300 a year of a pad that is welded on a steel leg and carries a sliding gearmotor plate. The leg's outer face is flat over 124 mm and ends 110 mm above the gearbox axis, which is the datum. The plate is 8 mm thick and held by four M12 x 20 screws. Its slots lie at x = ±40 mm, with the centres of their closed ends 73 mm above and below the axis, and it must slide 3 mm down and 17 mm up. A 73 mm sprocket passes through. An M6 jack screw hangs in a lug behind the plate, 20 mm wide and 14 mm deep, with its underside at 88 mm; it needs a floor to push on. The chain pulls down with 18 kN, 34 mm inboard of the plate. It works outdoors.

The pad's main task is to give thread where a 4 mm leg wall can't. I cut it from 15 mm S355. The M12 screws reach 12 mm into it, one diameter, and stop short of the leg. The lug also fits in that depth with 1 mm to spare.

The threads follow from the travel: x = ±40, at 73 + 3 = 76 mm below the axis and 73 + 17 = 90 mm above. Their centres lie 13 to 14 mm from the edges, which makes the pad 108 x 192 mm. That leaves 8 mm of flat leg on each side for the weld.

The window is a slot 78 mm wide and 98 mm long, so the sprocket clears at both ends of its travel. A notch 24 mm wide, open at the top, has its floor at 78 mm for the jack screw. Everything is laser-cut, and only the four threads need a second step.

The model, in FreeCAD:

```python
"""Gearbox pad."""

import FreeCAD as App
import Part
from FreeCAD import Vector

SLACKEN, TAKE_UP = 3, 17  # the gearmotor's way down and up: enough for 2.7% of wear in the chain
PAD_T = 15
SLOT_X, SLOT_END = 40, 73
PLATE_SCREWS = [(s * SLOT_X, z) for z in (-SLOT_END - SLACKEN, SLOT_END + TAKE_UP) for s in (-1, 1)]
GEAR_PAD, GEAR_WINDOW, WINDOW_UP = (108, 192), 78, (TAKE_UP - SLACKEN) / 2
JACK_NOTCH = 24
JACK_FLOOR = 78


def rounded_plate(width, height, radius, bottom):
    """A plate PAD_T thick with rounded corners, centred on x, its low side at y = bottom."""
    plate = Part.makeBox(width, height, PAD_T, Vector(-width / 2, bottom, 0))
    corners = [e for e in plate.Edges if e.BoundBox.ZLength > PAD_T / 2]
    return plate.makeFillet(radius, corners)


pad = rounded_plate(*GEAR_PAD, 12, WINDOW_UP - GEAR_PAD[1] / 2)

r = GEAR_WINDOW / 2
low, high = -SLACKEN, TAKE_UP
window = Part.Wire([
    Part.LineSegment(Vector(r, low, 0), Vector(r, high, 0)).toShape(),
    Part.Arc(Vector(r, high, 0), Vector(0, high + r, 0), Vector(-r, high, 0)).toShape(),
    Part.LineSegment(Vector(-r, high, 0), Vector(-r, low, 0)).toShape(),
    Part.Arc(Vector(-r, low, 0), Vector(0, low - r, 0), Vector(r, low, 0)).toShape(),
])
pad = pad.cut(Part.Face(window).extrude(Vector(0, 0, PAD_T)))

pad = pad.cut(rounded_plate(JACK_NOTCH, GEAR_PAD[1], 3, JACK_FLOOR))

for x, y in PLATE_SCREWS:
    pad = pad.cut(Part.makeCylinder(12 / 2, PAD_T, Vector(x, y, 0)))

result = pad
Part.show(result)
```
